This housing joins the upper arm of a 100 kg robot to its forearm and holds both joints' drives. Datum: elbow axis along y, forearm toward −x, z up.
- Elbow reducer: seat y = −160, pilot 284, flange 325, sixteen M12 on 300; peak 10,400 N m.
- Elbow motor: face y = +15, spigot 114.3, four M12 on 200.
- Roll reducer, on an axis along x at z = 250: seat x = −338, pilot 200, flange 250, fourteen M10 on 228; tilt 7,840 N m in an emergency stop.
- Its 80 mm input tube runs back through an 80 x 100 x 10 bearing to a 180 mm gear at x = −14 to +6. A 48 mm pinion meshes 110 mm toward +y. A lid closes the gears at x = 13. It carries the roll motor, and is held by eight M6 and placed by two 8 mm dowels.
- Also fixed to the housing: the gland of the tool's conduit, four M5 on a 48 mm square, on top toward −y; a clamp for the motor cables, two M5 46 apart, behind and below the elbow axis; a valve rail, through two 9 mm holes 56 apart at z = 399. Each joint has a 4 mm hole for its setting gauge.
- Reducer and gears run in grease, changed without opening.
- The upper arm lies beyond y = −199. On it, 203 mm from the elbow axis toward the shoulder, sits a buffer 70 wide and 36 high. It must stop the forearm just past 80° down and 85° up, counted from square to the upper arm.
- 300 a year.

Two crossing drives, a gear case and stops in one rigid body make a shape for cores, so I sand cast it in ductile iron and mill it from four sides. Welding it from plate and rings would need the same milling afterwards.

A drum 352 across surrounds the elbow reducer's flange. A barrel 270 across carries the roll reducer, and ribs 13 thick tie the two together. In an emergency stop the worst of the fourteen screws sees 4 × 7,840 / (14 × 0.228) = 9.8 kN, well below an M10's preload.

Filling the whole barrel with grease would waste it. Two inner walls, 14 thick, hold lip seals on the input tube, so only the reducer and the gear case are wet. The barrel between them is vented by a 6 mm hole. That hole alone would not show a leaking seal: it lies near mid-height, and with the forearm level about 3.2 litres would have to gather before any ran out, more than the reducer's 0.7 and the gear case's 0.8 together. So a second 6 mm hole is drilled from below through the barrel's floor, at x = −250 and y = −22, where the drill passes between two ribs. With the forearm level only about 4 ml lies below its lip, and the rest drips out in the open. Two cored pockets beside the gear lead to its grease inlet and outlet. Lugs cast on the near side meet the arm's buffer.

The part in CadQuery (millimetres):

```python
"""Elbow housing."""

import math
import cadquery as cq


class Holes:
    def __init__(self, way, spots, face, d, depth, thread=None):
        self.way, self.spots, self.face = way, spots, face
        self.d, self.depth, self.thread = d, depth, thread


class Seat:
    def __init__(self, way, at, d, top, floor, fit=False):
        self.way, self.at, self.d = way, at, d
        self.top, self.floor, self.fit = top, floor, fit


class Pad:
    def __init__(self, way, at, size, top, floor, corner=10):
        self.way, self.at, self.size = way, at, size
        self.top, self.floor, self.corner = top, floor, corner


class Groove:
    def __init__(self, way, at, d, top, floor):
        self.way, self.at, self.d = way, at, d
        self.top, self.floor = top, floor


PITCH = {3: 0.5, 4: 0.7, 5: 0.8, 6: 1, 8: 1.25, 10: 1.5, 12: 1.75, 14: 2, 16: 2}  # ISO 261
CLEAR = {3: 3.4, 4: 4.5, 5: 5.5, 6: 6.6, 8: 9, 10: 11, 12: 13.5, 14: 15.5, 16: 17.5}  # ISO 273
TAP_DRILL = {3: 2.5, 4: 3.3, 5: 4.2, 6: 5, 8: 6.8, 10: 8.5, 12: 10.2, 14: 12, 16: 14}
STOCK = 3  # on the machined faces of castings
LEAD_IN = 1
PRESS = 0.05  # comes off the seat of a pressed bearing
CORD, SQUEEZED, GROOVE = 3, 2.4, 4  # ISO 3601: an O-ring's cord, and the depth and width of its seat
DOWEL = (8, 16)  # ISO 2338; two place the lid
GAUGE = (4, 6)  # a reamed hole on each side of a joint; the two pins of the setting gauge go in when the joint is at zero
CENTRE = (0, 0)


def sense(way):
    return -1 if way[0] == "-" else 1


def ring(d, count, start=0, at=CENTRE):
    return arc(d, [start + 360 * k / count for k in range(count)], at)


def arc(d, angles, at=CENTRE):
    return [(at[0] + d / 2 * math.cos(math.radians(a)), at[1] + d / 2 * math.sin(math.radians(a))) for a in angles]


def grid(across, up, at=CENTRE):
    return sorted({(at[0] + i * across / 2, at[1] + j * up / 2) for i in (-1, 1) for j in (-1, 1)})


def tapped(way, spots, face, size, length):
    return Holes(way, spots, face, TAP_DRILL[size], length + 3 * PITCH[size], (size, length))


def port(way, spots, face, depth, length=0):
    """A grease hole, M10 x 1."""
    return Holes(way, spots, face, 9, depth, (10, length or depth))


def groove(way, at, bore, face):
    return Groove(way, at, bore + CORD, face, face - sense(way) * SQUEEZED)


def gauge_hole(way, at, face):
    return Holes(way, [at], face, *GAUGE)


ELBOW_OFFSET = 250
J4_LINE = (0, ELBOW_OFFSET)


class RINGS:
    big_motor = 128


class ARM_RV:
    rear = 284
    flange = 325
    back = 65
    screw = 12
    screws = ring(300, 16, 11.25)


class ROLL_RV:
    rear = 200
    screw = 10
    screws = ring(228, 14)


class ELBOW_MOTOR:
    pilot = 114.3
    circle = 200
    screw = 12


class J4_PINION:
    teeth = 22


class J4_WHEEL:  # it caps the end of the input tube
    module = 2
    teeth = 88
    bore = 80


J4_CENTRES = J4_WHEEL.module * (J4_WHEEL.teeth + J4_PINION.teeth) / 2


class CLAMP:
    wide = 60
    long = 32
    pitch = 46
    screw = 5


class GLAND:
    flange = 62
    bore = 34
    screw = 5
    screws = grid(48, 48)


CLAMP_HOLES = tapped("+z", grid(CLAMP.pitch, 0), 0, CLAMP.screw, 12)
J3_OUTPUT = -225


class ELBOW:
    drum = 176
    near = -186
    far = 10
    motor_face = 15
    barrel = 135
    front = -338
    step = -150
    rear = 13
    side = 152
    far_side = 140
    nose = -278
    rib = 13
    case = -108
    top = 390
    lobe = 178
    lug = 410
    lugs = (-292, -196)
    wall = 14


class J4_CASE:
    d = 186
    lobe = 62
    land = 216
    floor = -26
    ports = -18
    wall = 14
    hub = 122
    throat = 87
    front = ELBOW.front + 45


J4_WHEEL_AT = J4_CASE.floor + 6


class GREASE_POCKET:  # cored from the gear case toward its fill and its outlet
    wide = 20
    long = 16
    wall = 20


class CHEEK_POCKET:  # cored from the dry barrel into the near cheek
    front = -148
    back = -52
    low = 172
    high = 236
    tail = 196
    wall = 16
    corner = 8


J4_BEARING = (J4_WHEEL.bore, 100, 10)  # 61816; with the reducer's own bearing at the front it carries the input tube
INPUT_SEAL = (J4_WHEEL.bore, 95, 10)  # DIN 3760
J4_BEARING_AT = J4_WHEEL_AT - J4_BEARING[2]
INPUT_SEALS = (J4_CASE.front, J4_BEARING_AT - INPUT_SEAL[2] - 1)


class REAR_COVER:  # it carries the motor
    screw = 6
    screws = arc(201, (55, 105, 155, 205, 255, 305), J4_LINE) + [(140, 326), (112, 177)]
    dowels = [(-62, 350), (100, 340)]


class GLAND_PAD:  # the tool's lines leave their conduit by the channel
    x = -62
    lean = 45
    out = 130
    channel = (26, 10)


class ELBOW_CLAMP:
    y = -40
    angle = 130
    out = 182


ELBOW_HOLES = dict(
    grease=port("+y", arc(264, (200, 340)), ELBOW.far, 28),
    j4_fill=port("+y", [(J4_CASE.front - 6, ELBOW_OFFSET)], ELBOW.barrel, 42, 12),  # fills the roll reducer; the old grease leaves by a plug on the forearm
    gear_fill=port("+y", [(J4_CASE.ports, ELBOW_OFFSET)], ELBOW.lobe, GREASE_POCKET.wall + 2, 12),
    gear_outlet=port("+z", [(J4_CASE.ports, 0)], ELBOW.top, GREASE_POCKET.wall + 2, 12),  # both open beside the teeth
    vent=Holes("+y", [(-250, 225)], ELBOW.far_side, 6, 28),  # vents the dry barrel; it is too high to show a leaking seal
    leak=Holes("-z", [(-250, -22)], ELBOW_OFFSET - ELBOW.barrel, 6, ELBOW.wall + 6),  # drains the dry barrel between two ribs, and shows a leaking seal
    j3_zero=gauge_hole("+x", (ELBOW.near + 12, 0), ELBOW.drum),
    j4_zero=gauge_hole("+y", (ELBOW.front + 12, ELBOW_OFFSET), ELBOW.barrel),
    eyes=Holes("-x", grid(56, 0, (0, ELBOW.lug - 11)), ELBOW.lugs[0] - 12, CLEAR[8], 122),  # for a valve rail
    j3_case=tapped("-y", ARM_RV.screws, J3_OUTPUT + ARM_RV.back, ARM_RV.screw, 24),
    j3_motor=tapped("+y", ring(ELBOW_MOTOR.circle, 4, 45), ELBOW.motor_face, ELBOW_MOTOR.screw, 20),
    j4_case=tapped("-x", [(u, ELBOW_OFFSET + v) for u, v in ROLL_RV.screws], ELBOW.front, ROLL_RV.screw, 22),
    dowels=Holes("+x", REAR_COVER.dowels, ELBOW.rear, DOWEL[0], DOWEL[1] / 2 + 1),
    cover=tapped("+x", REAR_COVER.screws, ELBOW.rear, REAR_COVER.screw, 12))
ELBOW_CUTS = [
    Seat("-y", CENTRE, ARM_RV.flange + 5, J3_OUTPUT + ARM_RV.back - STOCK, J3_OUTPUT + ARM_RV.back),
    Seat("-y", CENTRE, ARM_RV.rear, J3_OUTPUT + ARM_RV.back, J3_OUTPUT + ARM_RV.back + 42, True),
    Seat("+y", CENTRE, 250, ELBOW.motor_face + STOCK, ELBOW.motor_face),
    Seat("+y", CENTRE, ELBOW_MOTOR.pilot, ELBOW.motor_face, ELBOW.motor_face - 10, True),
    groove("+y", CENTRE, RINGS.big_motor, ELBOW.motor_face),
    Seat("-x", J4_LINE, 284, ELBOW.front - STOCK, ELBOW.front),
    Seat("-x", J4_LINE, ROLL_RV.rear, ELBOW.front, ELBOW.front + 42, True),
    Seat("-x", J4_LINE, INPUT_SEAL[1], J4_CASE.front, J4_CASE.front + INPUT_SEAL[2], True),
    Pad("+x", (35, 292), (306, 224), ELBOW.rear + STOCK, ELBOW.rear),
    Pad("+x", (109, 172), (158, 56), ELBOW.rear + STOCK, ELBOW.rear),
    Seat("+x", J4_LINE, J4_CASE.land + 4, ELBOW.rear + STOCK, ELBOW.rear),
    Seat("+x", J4_LINE, J4_CASE.hub, J4_WHEEL_AT + STOCK, J4_WHEEL_AT),
    Seat("+x", J4_LINE, J4_BEARING[1] - PRESS / 2, J4_WHEEL_AT, J4_BEARING_AT, True),
    Seat("+x", J4_LINE, INPUT_SEAL[1], J4_BEARING_AT, INPUT_SEALS[1], True)]
AXES = {"x": cq.Vector(1, 0, 0), "y": cq.Vector(0, 1, 0), "z": cq.Vector(0, 0, 1)}


def point(axis, at, s):
    return cq.Vector(*at[:"xyz".index(axis)], s, *at["xyz".index(axis):])


def across(axis, s=0):
    return cq.Workplane({"x": "YZ", "y": "XZ"}[axis], origin=point(axis, CENTRE, s))


def facing(way, s, at=CENTRE):
    """The place of a piece whose z looks along way."""
    return cq.Location(cq.Plane(point(way[1], at, s), AXES["y" if way[1] == "x" else "x"], AXES[way[1]] * sense(way)))


def corners(points):
    """A closed path through corners (u, v) or (u, v, radius): for each corner its start, middle and end."""
    path = []
    for before, here, after in zip(points[-1:] + points[:-1], points, points[1:] + points[:1]):
        p, r = complex(*here[:2]), here[2] if len(here) > 2 else 0
        a, b = ((q - p) / abs(q - p) for q in (complex(*before[:2]), complex(*after[:2])))
        half = math.acos(max(-1, min(1, (a / b).real))) / 2
        path.append((p + a * r / math.tan(half), p + (a + b) / abs(a + b) * r * (1 / math.sin(half) - 1), p + b * r / math.tan(half)) if r else (p, p, p))
    return path


def oblong(wide, high, at=CENTRE, r=0):
    return corners([(at[0] + i * wide / 2, at[1] + j * high / 2, r) for i, j in ((-1, -1), (1, -1), (1, 1), (-1, 1))])


def span(u0, u1, v0, v1, r=0):
    return oblong(abs(u1 - u0), abs(v1 - v0), ((u0 + u1) / 2, (v0 + v1) / 2), r)


def sector(inner, outer, start, end, at=CENTRE):
    middle = (start + end) / 2
    return [tuple(complex(*p) for p in arc(2 * r, angles, at)) for r, angles in ((outer, (start, middle, end)), (inner, (end, middle, start)))]


def sketch(plane, path):
    here = path[0][0]
    wire = plane.moveTo(here.real, here.imag)
    for a, m, b in path:
        if abs(a - here) > 1e-6:
            wire = wire.lineTo(a.real, a.imag)
        if abs(b - a) > 1e-6:
            wire = wire.threePointArc((m.real, m.imag), (b.real, b.imag))
        here = b
    return wire.close()


def slab(axis, path, a, b, edge=0):
    """Extrudes a path from a to b; edge rounds both of its faces."""
    solid = sketch(across(axis, a), path).extrude(a - b if axis == "y" else b - a)
    return solid.edges(f"not |{axis.upper()}").fillet(edge) if edge else solid


def spin(axis, profile, at=CENTRE):
    """Revolves corners (radius, place along the axis, corner radius)."""
    side = AXES["y" if axis == "x" else "x"]
    plane = cq.Plane(point(axis, at, 0), side, side.cross(AXES[axis]))
    return sketch(cq.Workplane(plane), corners(profile)).revolve(360, (0, 0, 0), (0, 1, 0))


def boss(axis, d, a, b, at=CENTRE, bore=0):
    circles = across(axis, a).pushPoints([at]).circle(d / 2)
    if bore:
        circles = circles.circle(bore / 2)
    return circles.extrude(a - b if axis == "y" else b - a)


def hole_shape(row):
    """Thread at its major diameter, drilled depth and drill point below z = 0."""
    size, length = row.thread or (row.d, row.depth)
    pilot = [(row.d / 2, -length), (row.d / 2, -row.depth)] if length < row.depth else []
    profile = [(0, 1), (size / 2, 1), (size / 2, -length), *pilot, (0, -row.depth - 0.3 * row.d)]
    return cq.Workplane("XZ").polyline(profile).close().revolve(360, (0, 0, 0), (0, 1, 0)).val()


def drill(body, rows, place=cq.Location()):
    tools = [shape.moved(place * facing(row.way, row.face, at)) for row in rows for shape in [hole_shape(row)] for at in row.spots]
    return body.cut(cq.Workplane().newObject(tools))


def machine(body, cuts):
    for cut in cuts:
        up = sense(cut.way)
        if isinstance(cut, Pad):
            tool = slab(cut.way[1], oblong(*cut.size, cut.at, cut.corner), cut.floor, cut.top + up)
        elif isinstance(cut, Groove):
            tool = boss(cut.way[1], cut.d + GROOVE, cut.floor, cut.top + up, cut.at, cut.d - GROOVE)
        else:
            r = cut.d / 2
            mouth = [(r, cut.top - up * LEAD_IN), (r + LEAD_IN + 0.5, cut.top + up * 0.5), (0, cut.top + up * 0.5)] if cut.fit else [(r, cut.top + up), (0, cut.top + up)]
            tool = spin(cut.way[1], [(0, cut.floor), (r, cut.floor), *mouth], cut.at)
        body = body.cut(tool)
    return body


def finished(outside, room, cuts, holes):
    """A casting as it leaves the machines."""
    return drill(machine(outside.cut(room), cuts), holes.values())


GLAND_PLACE = cq.Location((GLAND_PAD.x, 0, ELBOW_OFFSET + 32)) * cq.Location((0, 0, 0), (1, 0, 0), GLAND_PAD.lean) * cq.Location((0, 0, GLAND_PAD.out))
ELBOW_CLAMP_PLACE = cq.Location((0, ELBOW_CLAMP.y, 0)) * cq.Location((0, 0, 0), (0, 1, 0), ELBOW_CLAMP.angle) * cq.Location((0, 0, ELBOW_CLAMP.out)) * cq.Location((0, 0, 0), (0, 0, 1), 90)


def on_barrel(edge):
    places = [edge.positionAt(f) for f in (0, 0.3, 0.7, 1)]
    return all(abs(math.hypot(p.y, p.z - ELBOW_OFFSET) - ELBOW.barrel) < 0.01 for p in places)


def elbow_outside():
    e = ELBOW
    knee, foot = (e.nose, 20, 10), (-124, -118)
    cradle = (
        slab("y", corners([(e.nose + 1, 252), (e.nose + 1, 21, 10), (foot[0] + 1, foot[1] + 1), (e.step + 20, -60), (e.step - 8, 252)]), -e.side + 4, e.far_side + 1)
        .intersect(slab("x", corners([(-e.side, 270), (-e.side, -130), (e.far - 8, -130), (e.far - 8, -76), (e.far_side, 56, 20), (e.far_side, 270)]), e.nose - 5, 0))
        .union(slab("y", corners([(e.nose, 262, 6), knee, foot, (-20, -20), (-12, 200), (e.step - 8, 260, 60)]), -e.side, e.case + 6, edge=2))
    )
    first, second, third, wall = -66, 8, 72, e.rib
    for path in (span(-e.side + wall, first, 56, 248, 8), span(-e.side + wall, first, -68, 56 - wall, 8), span(first + wall, second, -52, 200, 8),
                 corners([(second + wall, -40, 5), (third, 9, 8), (third, 200), (second + wall, 200)]), corners([(third + wall, 22, 5), (e.far_side - wall, 62, 8), (e.far_side - wall, 236), (third + wall, 236)])):
        cradle = cradle.cut(slab("x", path, e.nose - 5, -e.drum - 2))

    case = corners([(e.case, 150), (40, 150), (e.lobe, 182, 12), (e.lobe, 322, 12), (70, e.top, 20), (-58, e.top, 12), (e.case, 340, 12)])
    elbow = (
        spin("y", [(0, e.near), (e.drum, e.near, 3), (e.drum, e.far, 10), (120, e.far), (118, e.motor_face + STOCK), (0, e.motor_face + STOCK)])
        .union(spin("x", [(0, e.front - STOCK), (e.barrel, e.front - STOCK), (e.barrel, e.step, 12), (0, e.step)], J4_LINE))
        .union(cradle)
        .union(slab("x", case, e.step - 14, e.rear + STOCK))
        .union(boss("x", J4_CASE.land - 1, J4_CASE.floor - J4_CASE.wall, e.rear + STOCK, J4_LINE))
        .cut(boss("x", J4_CASE.land + 10, e.rear + STOCK, e.drum, J4_LINE))  # the way of the wheel and the cover
    )
    for x in e.lugs:
        elbow = elbow.union(slab("y", span(x - 12, x + 12, ELBOW_OFFSET + e.barrel - 14, e.lug, 5), -50, 50, edge=3))
        foot_box = cq.selectors.BoxSelector((x - 13, -51, ELBOW_OFFSET + e.barrel - 15), (x + 13, 51, ELBOW_OFFSET + e.barrel + 2))
        elbow = elbow.edges(foot_box).filter(on_barrel).fillet(4)
    elbow = (
        elbow
        .union(slab("y", corners([(-168, 9), (-160, 52), (-222, 52, 6), (-236, 12, 4)]), e.near + 2, -e.side + 4, edge=2))  # stop, forearm down
        .union(slab("y", sector(e.drum - 8, 215, 7, 19), e.near + 4, e.near + 40))  # stop, forearm up
    )
    gland = cq.Plane(GLAND_PLACE)
    channel_wide, channel_deep = GLAND_PAD.channel
    return (
        elbow
        .union(cq.Workplane(gland).rect(GLAND.flange + 24, GLAND.flange + 2).extrude(-20))
        .cut(cq.Workplane(gland).center((GLAND.flange + 4 - GLAND.bore) / 2, 0).rect(GLAND.flange + 4, channel_wide).extrude(-channel_deep))
        .union(cq.Workplane(cq.Plane(ELBOW_CLAMP_PLACE)).rect(CLAMP.wide + 6, CLAMP.long + 6).extrude(-14))
    )


def elbow_room():
    e, seat = ELBOW, J3_OUTPUT + ARM_RV.back
    lip, bore = ARM_RV.flange / 2 + 3.5, ARM_RV.rear / 2 - STOCK
    room = (
        spin("y", [(0, e.near), (lip, e.near), (lip, seat - STOCK), (bore, seat - STOCK), (bore, seat + 40), (156, seat + 40, 8), (156, e.far - 26, 10), (54, e.far - 26), (54, e.motor_face + STOCK), (0, e.motor_face + STOCK)])
        .cut(slab("y", span(-120, 120, 141, 170), seat + 66, e.far))
        .cut(slab("y", span(0, 120, 126, 170), seat + 66, e.far))
    )
    c, bore, dry = J4_CASE, ROLL_RV.rear / 2 - STOCK, e.barrel - e.wall - 2
    front, back, hub, throat = c.front + c.wall, c.floor - c.wall, INPUT_SEALS[1] - 4, c.throat / 2
    room = (
        room
        .union(spin("x", [(0, e.front - STOCK), (bore, e.front - STOCK), (bore, c.front), (throat, c.front), (throat, front), (dry, front, 10), (dry, e.step - e.wall - 2, 10), (94, e.step - e.wall - 2), (94, back, 8), (c.hub / 2, back, 2), (c.hub / 2 - 2, hub, 2), (throat, hub),
                          (throat, J4_WHEEL_AT + STOCK), (c.hub / 2 - 5, J4_WHEEL_AT + STOCK), (c.hub / 2 - 4, c.floor), (c.d / 2, c.floor, 4), (c.d / 2, e.rear + STOCK), (0, e.rear + STOCK)], J4_LINE))
        .union(slab("x", corners([(e.case + 15, 200, 10), (e.lobe - e.wall, 196, 10), (e.lobe - e.wall, 312, 10), (66, e.top - e.wall, 14), (-40, e.top - e.wall, 10), (e.case + 15, 315, 10)]), e.step + 2, back))
        .union(slab("x", oblong(c.lobe + 16, c.lobe, (J4_CENTRES - 8, ELBOW_OFFSET), c.lobe / 2 - 1), c.floor, e.rear + STOCK))
    )
    g, p = GREASE_POCKET, CHEEK_POCKET
    for way_out in (span(J4_CENTRES, e.lobe - g.wall, ELBOW_OFFSET - g.wide / 2, ELBOW_OFFSET + g.wide / 2, 4), span(-g.wide / 2, g.wide / 2, ELBOW_OFFSET + c.hub / 2, e.top - g.wall, 4)):
        room = room.union(slab("x", way_out, c.floor, c.floor + g.long))
    cheek = corners([(x, z, p.corner) for x, z in ((p.front, p.low), (p.back, p.low), (p.back, p.tail), (p.front, p.high))])
    return room.union(slab("y", cheek, p.wall - e.side, 0, edge=p.corner / 2))


GLAND_HOLES = tapped("+z", GLAND.screws, 0, GLAND.screw, 10)

elbow = finished(elbow_outside(), elbow_room(), ELBOW_CUTS, ELBOW_HOLES)
elbow = drill(elbow, [GLAND_HOLES], GLAND_PLACE)
elbow = drill(elbow, [CLAMP_HOLES], ELBOW_CLAMP_PLACE)

result = elbow
```
